The electronics of a floor scrubber sit on an upright plate, 248 mm high, behind the nose. They need a cover that keeps fingers and loose cables off them while their heat gets out; there is no fan.

Take the plate's centre as datum. Four spacers with M5 threads stand 70 mm off the plate, at 328 mm to either side, two of them 74 mm above centre and two 92 mm below. The tallest unit is 60 mm high. Two bundles of up to eight thin cables leave forward through the cover, 150 mm left and right of centre at mid-height.

It is taken off for every electrical repair, so it should be light. No load beyond handling. 500 a year.

A shallow pan in 1.5 mm aluminium 5052 does this with one laser-cut blank and four bends. It weighs about 1.1 kg; steel would be three times as heavy to hold up during a repair.

The pan is 692 × 242 mm. It lies on the four spacers, 10 mm clear of the tallest unit, and its walls stop 0.5 mm short of the plate so that they never keep it off its seats. The corners stay open: nothing there has to be tight, and they need no welding.

Fifty upright slots, 6 × 60 mm in two rows, open about 176 cm². Warm air leaves through the upper row and cool air enters through the lower, while 6 mm keeps most fingers out.

Two 30 mm holes between the rows pass the cable bundles. Bare edges would chafe the cables when the machine shakes, and eight 4 mm cables make a bundle only some 13 mm thick, which in an open hole leaves 17 mm beside it: enough for a finger. So each hole takes a rubber grommet with a slit membrane, for a 30 mm hole in 1.5 mm sheet: its rim covers the edge, and the membrane closes round the bundle. Four 5.5 mm holes take the M5 screws.

The model, in CadQuery:

```python
"""Rack cover."""

import cadquery as cq


def grid(xs, ys):
    return [(x, y) for x in xs for y in ys]


def pair(half, middle=0):
    return middle - half, middle + half


CLEAR = {3: 3.4, 4: 4.5, 5: 5.5, 6: 6.6, 8: 9, 10: 11}  # clearance holes
BEND = {1.5: 2, 2: 2.5, 3: 4, 4: 5, 5: 6, 6: 8, 8: 10, 10: 20}  # inside radius for each thickness
THIN_T = 1.5
RACK_Z = (350, 598)
RACK_DEPTH = 70
RACK_POSTS = grid(pair(328), (382, 548))


def channel(plane, half, height, length, t):
    """A sheet bent to a U, 2 * half wide outside, reaching length to either side of the plane."""
    inner = BEND[t]
    outer = inner + t
    return (
        cq.Workplane(plane)
        .moveTo(-half, height)
        .lineTo(-half, outer)
        .tangentArcPoint((outer, -outer))
        .lineTo(half - outer, 0)
        .tangentArcPoint((outer, outer))
        .lineTo(half, height)
        .lineTo(half - t, height)
        .lineTo(half - t, outer)
        .tangentArcPoint((-inner, -inner))
        .lineTo(-half + outer, t)
        .tangentArcPoint((-inner, inner))
        .lineTo(-half + t, height)
        .close()
        .extrude(length, both=True)
    )


def make_rack_cover():
    """A pan with open corners; its bottom lies on z = 0, with the origin in front of the plate's centre.
    y is up and z points to the plate; RACK_Z and RACK_POSTS give heights above the floor."""
    half_y, half_z, t = RACK_POSTS[-1][0] + 18, (RACK_Z[1] - RACK_Z[0]) / 2 - 3, THIN_T
    cover = channel("XZ", half_y, RACK_DEPTH + 1, half_z - 5, t).union(
        channel("YZ", half_z, RACK_DEPTH + 1, half_y - 5, t)
    )
    return (
        cover.copyWorkplane(cq.Workplane("XY"))
        .pushPoints([(y, z - sum(RACK_Z) / 2) for y, z in RACK_POSTS])
        .circle(CLEAR[5] / 2)
        .cutBlind(t)
        .pushPoints(grid(pair(150), [0]))  # each takes a rubber grommet with a slit membrane
        .circle(30 / 2)
        .cutBlind(t)
        .rarray(22, 110, 25, 2)
        .slot2D(60, 6, 90)
        .cutBlind(t)
    )


result = make_rack_cover()
```
